Holds the upper end of a fixed gear pin in a servo's plastic top case.

- Datum: the face of the moulded boss, looking into the seat.
- Seat: blind, 4.0 mm across (+0.02 / -0.05), 2.3 deep, mouth chamfered 0.3, in glass-filled nylon.
- Pin: hardened steel, 1.99 mm, reaching 2.1 into the boss, its end chamfered 0.3. The case is lowered over two such pins at once, unseen.
- Gear: a steel pinion turns on the pin, its end 0.2 outside the boss. It must not rub on the nylon.
- Side load at stall: about 200 N on the worse pin, for seconds.
- Greased.
- Two in each servo, so 40,000 a year.

Two pins have to find their holes blind, so the bore opens with a 0.3 mm chamfer. The load is the other question: 200 N from a 2 mm pin is too much to leave on hot nylon for years. A brass bush doubles the diameter, and the plastic sees about 200 / (4 x 1.7) = 29 MPa.

It is turned from C360 bar, which cuts fast in these numbers. Over its knurl it measures 4.04 mm, tight in every seat within the band. The end that enters first has a 0.3 chamfer.

The bush is 2.4 long in a seat 2.3 deep, so it stands 0.1 out of the boss. A gear that rises therefore meets brass, with 0.1 of play before it does. The 2.0 bore is snug on the pin, which does not turn.

The part in CadQuery (millimetres):

```python
"""Pin bush. z = 0 is the end towards the gear, 0.1 outside the boss's face; +z points into the seat."""

import cadquery as cq

PRESS = 0.02
LEAD_IN = 0.3
PIN_BORE = 2  # the pins sit snug in their seats, and the pinions run on them in grease
BUSH_SEAT_D, BUSH_L = 4, 2.4
BUSH_D = BUSH_SEAT_D + 2 * PRESS  # over the knurl

bush = (
    cq.Workplane("XY")
    .circle(BUSH_D / 2)
    .extrude(BUSH_L)
    .faces(">Z")
    .edges()
    .chamfer(LEAD_IN)
    .faces(">Z")
    .workplane()
    .hole(PIN_BORE)
    .faces("<Z")
    .edges(cq.selectors.RadiusNthSelector(0))
    .chamfer(LEAD_IN)
)

result = bush
```
